A hose adapter is clamped into a socket, and this ring makes the joint tight.

- It lies in a recess 56 mm across and 6.5 mm high, with a flat seat pierced by a 38 mm flow hole.
- Above the recess the socket narrows to 54 mm. The ring must go in through it by hand and stay in when the adapter is pulled out.
- The adapter's flat nose, 53.4 mm across, rests 5.57 mm above the seat. In closing it dips briefly to 5.3 mm.
- The ring must not bulge over the flow hole.
- Water, light oils and mild cleaning liquids, up to 17 bar and 80 °C, with a test at 22.5 bar.
- The clamp is worked by hand, so the ring must yield easily.
- One per coupling, 20,000 a year.

Oil and 80 °C water point to nitrile rubber. I take 60 Shore A, since a harder ring would raise the hand force.

A thickness of 6.35 mm is squeezed 0.8 mm at rest, about 12 per cent, and 1.05 mm as the clamp closes. It also leaves 0.15 mm free under the recess's upper edge. The outside diameter of 55.6 mm fits the recess with 0.2 mm a side, yet is 0.8 mm a side larger than the socket, so the ring folds in and then stays.

Rubber keeps its volume, so the squeezed ring grows inward. From a bore of 41.3 mm it closes to roughly 39 mm on average at the deepest squeeze, which leaves about 0.5 mm a side for its face to bulge before it reaches the 38 mm hole.

The section is a plain rectangle, compression moulded, with the flash at an edge and away from the two sealing faces.

CAD program (CadQuery, mm):

```python
"""Gasket."""

import cadquery as cq

GASKET_ID, GASKET_OD, GASKET_T = 41.3, 55.6, 6.35  # the usual gasket of a 1-1/2 inch cam-and-groove coupling
outside = GASKET_OD
inside = GASKET_ID
length = GASKET_T

result = (
    cq.Workplane("XY")
    .circle(outside / 2)
    .circle(inside / 2)
    .extrude(length)
)
```
